Slings and hoses swing against the flanks of our seabed machine when it is launched, and a junction box stands there on an open shelf. We need a guard on its outer side, two a year. From the shelf's top face the box is 880 high. It is 300 long, and its outer face is 40 mm inboard of where the guard will stand. The shelf is steel and can be welded to. Allow for 5 kN pushing inward at the guard's top, without the guard touching the box. The crew should still be able to see the box from outside.

What matters is bending toward the box, with only 40 mm to spare. I choose an upright frame of 25 mm S355 plate, flame-cut and welded to the shelf along its 500 mm foot. It overlaps the box by 100 at each end, and its sloping top edge runs from 909 to 1,049 high, above the box everywhere.

Ten level slots, 340 wide and 50 high with corners of 20, keep the box in view and leave two posts 80 wide. They are the weak place: 5 kN at 940 above the lowest slot's lower edge gives 4.7 kN·m on a modulus of 160 × 25.4² / 6 = 17,200 mm³, or 273 MPa. The top moves about 35 mm, so it stops short of the box. In 19 mm plate the same push would exceed the steel's yield.

I cut slots because a single opening of that width, 730 high, would bare nearly the whole outer face of the box. The loose end of a sling or hose could then swing through it and strike the box, 65 mm behind the guard's outer face. The bars between the slots, 25 high and left in the same plate, catch it: an end that hangs in under one bar by more than 50 mm lands on the next, and a shorter one doesn't reach the box. The slots add up to 500 of the box's 880 mm of height, so more than half of it stays in view.

The model, in CadQuery:

```python
"""Junction guard, drawn flat: x runs along the shelf, y is the height over the seafloor and z the thickness.
The shelf's top face, on which the guard stands, lies at y = BRACKET_Z + T50."""

import cadquery as cq

T25 = 25.4
T50 = 50.8
BRACKET_Z = 3600
SLOT, BAR = 50, 25  # heights; a loose end that hangs into a slot is too short to reach the box, 65 behind the outer face


plate = (
    cq.Workplane("XY")
    .polyline([(3150, BRACKET_Z + T50), (3650, BRACKET_Z + T50), (3650, 4560), (3150, 4700)])
    .close()
    .extrude(T25)
    .faces(">Y")
    .edges("|Z")
    .fillet(30)
)

slots = (
    cq.Workplane("XY")
    .pushPoints([(3400, y + SLOT / 2) for y in range(3760, 4485, SLOT + BAR)])
    .rect(340, SLOT)
    .extrude(T25)
    .edges("|Z")
    .fillet(20)
)

result = plate.cut(slots)
```
